Two trailing arms carry the driven wheels of a small robot, and this part links them so that the body does not lean, while each wheel still follows the floor. Take the arms' common pivot axis and the robot's mid-plane as datum. The arms' inner faces stand 140 mm to each side, and the wheels run 122 behind the axis. On each inner face sits a pivot pin's head, 14 across and 3 thick. M6 screws pass through each arm 30 and 48 behind the axis, 15 above it. One wheel against the other should feel 6 to 9 N/mm. The worst twist is 11.8 N m, with one arm on its stop and the other wheel in the air. A plate lies 30 above the axis. Castors 56 to each side swivel ahead of the axis, and close to it their wheels reach 4 above it. 150 a year.

A bar far from the pivots would be bent into an S as the arms move apart, and would be many times too stiff. I cross 15 mm above the axis, where it almost only twists. A section of 12 by 5 over 275 mm gives 80,000 × 369 / 275 / 122² = 7.2 N/mm.

At 11.8 N m the shear is 11,800 / 77 = 153 MPa, equal to 265 in tension. Mild steel at 235 would yield, so it is normalised C45 at about 340.

The flat is laser-cut and then normalised, since the laser hardens the edges of C45 and they could crack in the bends. It is bent twice, at 10 mm inside radius, to a shallow U. Each leg widens to an 18 mm pad for its two screws. They are 18 apart and carry 660 N each, which the clamped faces hold by friction. Under each leg a heel with a round hollow sits behind the pin's head with 0.2 mm of play, so the holes line up during assembly. Tumbling takes off the burrs before zinc plating.

The model, in CadQuery:

```python
"""Roll bar. A shallow U, bolted inside both arms. So near the pivots' axis it only twists: it steadies the body, and lets each wheel follow the floor.
The pivots' axis lies at y = -152, z = 40, and the robot's mid-plane at x = 0; -y is ahead and z is up."""

import cadquery as cq

GEARBOX_X = 140  # from the mid-plane to each arm's inner face
PIVOT_Y = -152
PIVOT_Z = 40
ROLL_BAR_H, ROLL_BAR_T, ROLL_BAR_BEND, ROLL_BAR_Z = 12, 5, 10, 55  # a soft torsion bar, just above the pivots' axis and clear of the front castors
ROLL_PAD_H, ROLL_PAD_ROOT, ROLL_SCREW_Y = 18, 5, (-122, -104)  # each leg ends in a pad with two screws; the root is the radius where it widens
ROLL_HEEL_Y, ROLL_HEEL_Z, ROLL_HEEL_PLAY = PIVOT_Y + 4, PIVOT_Z - 10, 0.2  # a heel under each leg seats on the pivot pin's head, which lines the holes up

CLEAR = {3: 3.4, 4: 4.5, 5: 5.5, 6: 6.6, 8: 9}

ROLL_LEG_X, ROLL_LEG_FROM = GEARBOX_X - ROLL_BAR_T / 2, PIVOT_Y + ROLL_BAR_T / 2 + ROLL_BAR_BEND  # a leg's middle, and where its bend ends

PIN_HEAD = (14, 3)


def bent_block(half_width, front, radius):
    """A block from front back to the first screws, with its front corners rounded."""
    return (
        cq.Workplane("XY", origin=(0, front, ROLL_BAR_Z))
        .box(2 * half_width, ROLL_SCREW_Y[0] - front, ROLL_BAR_H, centered=(True, False, True))
        .edges("|Z and <Y")
        .fillet(radius)
    )


def leg_corners(leg, points):
    """The edges across a leg that lie nearest to the given points in y and z."""
    across = leg.edges("|X")
    return leg.newObject(
        [across.edges(cq.selectors.NearestToPointSelector((ROLL_LEG_X, y, z))).val() for y, z in points]
    )


def roll_bar_leg():
    """A leg as it stands in y and z: the pad, and the heel, which a relief keeps out of the bend."""
    under, relief_end = ROLL_BAR_Z - ROLL_BAR_H / 2, ROLL_LEG_FROM + ROLL_BAR_T / 2
    top = under + ROLL_BAR_H
    slope = [(relief_end, ROLL_HEEL_Z), (ROLL_SCREW_Y[0], ROLL_BAR_Z - ROLL_PAD_H / 2)]
    side = cq.Workplane("YZ", origin=(GEARBOX_X - ROLL_BAR_T, 0, 0))

    pad = (
        side.moveTo(sum(ROLL_SCREW_Y) / 2, ROLL_BAR_Z)
        .slot2D(ROLL_SCREW_Y[1] - ROLL_SCREW_Y[0] + ROLL_PAD_H, ROLL_PAD_H)
        .extrude(ROLL_BAR_T)
    )
    leg = (
        side.polyline([
            (ROLL_HEEL_Y, ROLL_HEEL_Z),
            *slope,
            (ROLL_SCREW_Y[0], top),
            (ROLL_LEG_FROM, top),
            (ROLL_LEG_FROM, under),
            (ROLL_HEEL_Y, under),
        ])
        .close()
        .extrude(ROLL_BAR_T)
        .union(pad)
    )
    root = (ROLL_SCREW_Y[0] - ROLL_PAD_H / 2, top)
    leg = leg_corners(leg, [root, *slope]).fillet(ROLL_PAD_ROOT)

    relief = (
        side.moveTo(PIVOT_Y, under - ROLL_BAR_T / 2)
        .slot2D(2 * (relief_end - PIVOT_Y) + ROLL_BAR_T, ROLL_BAR_T)
        .extrude(ROLL_BAR_T)
    )
    seat = side.moveTo(PIVOT_Y, PIVOT_Z).circle(PIN_HEAD[0] / 2 + ROLL_HEEL_PLAY).extrude(ROLL_BAR_T)
    leg = leg.cut(relief).cut(seat)

    heel = [
        (ROLL_HEEL_Y, ROLL_HEEL_Z),
        (ROLL_HEEL_Y, PIVOT_Z - PIN_HEAD[0] / 2),
        (ROLL_HEEL_Y, under - ROLL_BAR_T),
    ]
    return leg_corners(leg, heel).fillet(1)


bar = bent_block(GEARBOX_X, PIVOT_Y - ROLL_BAR_T / 2, ROLL_BAR_BEND + ROLL_BAR_T).cut(
    bent_block(GEARBOX_X - ROLL_BAR_T, PIVOT_Y + ROLL_BAR_T / 2, ROLL_BAR_BEND)
)
leg = roll_bar_leg()
screws = (
    cq.Workplane("YZ")
    .pushPoints([(y, ROLL_BAR_Z) for y in ROLL_SCREW_Y])
    .circle(CLEAR[6] / 2)
    .extrude(GEARBOX_X + ROLL_BAR_T, both=True)
)

result = bar.union(leg).union(leg.mirror("YZ")).cut(screws)
```
